This is the upper cover of a hospital robot cart. It sheds drips, hides the frame and surrounds the foot of the arm. Make 40 a year, flame rating V-0, wiped with disinfectant, no tool above 5,000 euros.

Datum: x rearward, y from the middle, z above the floor, mm.
- Lower cover: 354 x 600 outside, centred at x 25, corner radius 55, top edge at z 871.5. The rear door ends at z 854.
- Two M4 screws at z 861.5, 48° round the rear corners.
- The arm's axis passes (-14, 0, 945) and leans 35° forward. Its 216 mm foot enters from above onto a 230 mm square plate there. A separate collar with a 219.8 mm spigot closes the gap.
- Screen bracket: 20 mm spacers at y ±31, z 895, and a cable between them, pass through the rear. The hood must not carry them.
- Emergency stop for a 22 mm hole, rear face, y -205, z about 949.
- Operator panel 124 x 190, with a 13 mm cable boss in its middle and four M4 on 76 x 150, centred 6 mm forward of the boss, facing the operator.

A cover this large in small numbers suits vacuum forming: one cheap tool, pulled straight up. The walls are 3 mm ABS V0. The dome has 5° of draft and the rim 3°, and the dome's outer edges are rounded to 50 mm so that the sheet does not thin at sharp corners.

The rim hangs outside the lower cover and overlaps it by 16.5 mm, so drips run off. Along the rear door it overlaps nothing: it ends 1 mm above the door and 1.5 mm outside its face, so falling drips pass by, but a splash or a wet cloth can push liquid in. For a cart that is wiped down this must change: a strip of closed-cell EPDM foam, 4 mm thick, is to be glued inside the rim along the door, hanging 2 mm below it, so that the door's top edge squeezes it by 1 mm and shuts the slit. Its inner round rests on the cover's edge, and two screws at the rear corners hold it.

The front slope lies square to the arm's axis, and the 220 mm opening is cut along that axis. It runs over the slope's edges onto the front face and the rear slope, so it is routed after forming. The upright lip round the arm would lock the tool, and is left to the collar. The rear slope falls 17° toward the operator and gives the panel's four screws a flat seat. The panel's rear 22 mm overhang the rounded edge and stand up to 5 mm clear of it. The spacers pass through 22 mm holes with 1 mm of air all round, so the screen's weight never reaches the plastic.

CAD program (build123d, mm):

```python
"""Hood."""

import functools
import math
from build123d import *

SEAT_AT, SEAT_TILT = (-14, 0, 945), 35  # the arm's seat on the cart leans toward the bed
CLEAR = {3: 3.4, 4: 4.5, 5: 5.5, 6: 6.6, 8: 9, 10: 11, 12: 13.5}
DOWN = (Align.CENTER, Align.CENTER, Align.MAX)


def drill(diameter, depth):
    Cylinder(diameter / 2, depth, align=DOWN, mode=Mode.SUBTRACT)


def facing(point, way):
    """A place at a point that looks the given way."""
    return Location(Plane(point, z_dir=way))


BASE_SEAM = 144  # from the arm's seat to the seam of its first joint
BASE_D = 216
BODY_FRONT = -152
BODY_REAR = 202
BODY_W = 600
BODY_ROUND = 55
BODY_L, BODY_X = BODY_REAR - BODY_FRONT, (BODY_REAR + BODY_FRONT) / 2
SEAT = Pos(SEAT_AT) * Rot(0, -SEAT_TILT, 0)
STILE_ROWS = 15
HOOD_SCREW_Z = 861.5
CORNER, DOOR_SEAM = Vector(BODY_REAR - BODY_ROUND, BODY_W / 2 - BODY_ROUND), 33  # the door's seams lie so many degrees round the rear corners
STILE_PLACES = [Pos(CORNER.X, side * CORNER.Y) * Rot(0, 0, side * DOOR_SEAM) for side in (1, -1)]
UPRIGHT_X = 189
FOOT_Z = 895
FOOT_BOLTS = (-31, 31)
FOOT_WAY = 12
FOOT_SPACER = (8.4, 20, 10)
FOOT_X = UPRIGHT_X + FOOT_SPACER[2]


def on_foot(x, ys):
    return [facing((x, y, FOOT_Z), (1, 0, 0)) for y in ys]


def on_corners(turn, levels, radius=BODY_ROUND):
    """Places on both rear corners, so many degrees forward of the door's seams."""
    return [place * Rot(0, 0, side * turn) * facing((radius, 0, z), (1, 0, 0)) for side, place in zip((1, -1), STILE_PLACES) for z in levels]


def body_outline(grow, z):
    with BuildSketch(Plane.XY.offset(z)) as outline:
        with Locations((BODY_X, 0)):
            RectangleRounded(BODY_L + 2 * grow, BODY_W + 2 * grow, BODY_ROUND + grow)
    return outline.sketch


SHEET_HOLE = 5.2
HOOD_WALL, HOOD_DRAFT, HOOD_ROUND, HOOD_SLOPE, HOOD_HOLE = 3, 5, 47, 106, BASE_D + 4  # the arm's flange passes the opening
RIM_LOW, RIM_TOP, RIM_ROUND, RIM_STEP, RIM_PLAY, RIM_DRAFT = 855, 874, 6, 6, 1.5, 3  # the rim's inner round rests on the lower cover's edge
RIM_FACE = BODY_ROUND + RIM_PLAY + HOOD_WALL - (HOOD_SCREW_Z - 3.8 - RIM_LOW) * math.tan(math.radians(RIM_DRAFT))  # where its screws' heads bear
HOOD_TOP = Pos(85, 0, 1036) * Rot(0, 17, 0)  # the inside of the rear slope
HOOD_REAR = Pos(BODY_REAR + HOOD_WALL - RIM_STEP + RIM_PLAY, 0, RIM_LOW) * Rot(0, 90 - HOOD_DRAFT, 0)  # the outside of the rear face; x runs down it
STOP_Y = -205  # near the corner, where the screen's arm at the end of its swing leaves room for the fingers
STOP_PLACE, PANEL_PLACE = HOOD_REAR * Pos(-94, STOP_Y), HOOD_TOP * Pos(32, 0, HOOD_WALL)
PANEL_SCREWS = [(x, y) for x in (-44, 32) for y in (-75, 75)]
COLLAR_LOW = 30


@functools.cache
def hood_dome(wall):
    grow = wall - RIM_STEP
    with BuildPart() as dome:
        with BuildSketch(Plane.XY.offset(RIM_LOW)):
            with Locations((BODY_X, 0)):
                Rectangle(BODY_L + 2 * grow + 3, BODY_W + 2 * grow + 3)
        extrude(amount=260, taper=HOOD_DRAFT)
        split(bisect_by=Plane(SEAT * Pos(0, 0, HOOD_SLOPE + wall)), keep=Keep.BOTTOM)
        split(bisect_by=Plane(HOOD_TOP * Pos(0, 0, wall)), keep=Keep.BOTTOM)
        fillet(dome.edges() - dome.edges().group_by(Axis.Z)[0], HOOD_ROUND + wall)
    return dome.part


@functools.cache
def hood_shape(wall):
    """The forming tool of the hood, grown by a wall."""
    with BuildPart() as rim:
        extrude(body_outline(RIM_PLAY + wall, RIM_LOW), amount=RIM_TOP + wall - RIM_LOW, taper=RIM_DRAFT)
        fillet(rim.edges().group_by(Axis.Z)[-1], RIM_ROUND - 1 + wall)
        add(hood_dome(wall))
    return rim.part


@functools.cache
def make_hood():
    with BuildPart() as hood:
        add(hood_shape(HOOD_WALL))
        add(hood_shape(0), mode=Mode.SUBTRACT)
        with Locations(SEAT * Pos(0, 0, BASE_SEAM)):
            drill(HOOD_HOLE, BASE_SEAM - COLLAR_LOW)
        with Locations(STOP_PLACE):
            drill(22.3, 2 * HOOD_WALL)
        with Locations(PANEL_PLACE):
            drill(14, 2 * HOOD_WALL)
            with Locations(PANEL_SCREWS):
                drill(CLEAR[4], 2 * HOOD_WALL)
        with Locations(on_foot(FOOT_X, FOOT_BOLTS)):
            drill(FOOT_SPACER[1] + 2, FOOT_SPACER[2])
        with Locations(on_foot(FOOT_X, [0])):
            drill(FOOT_WAY, FOOT_SPACER[2])
        with Locations(on_corners(STILE_ROWS, [HOOD_SCREW_Z], RIM_FACE + 1)):
            drill(SHEET_HOLE, 2 * HOOD_WALL)
    return hood.part


result = make_hood()
```
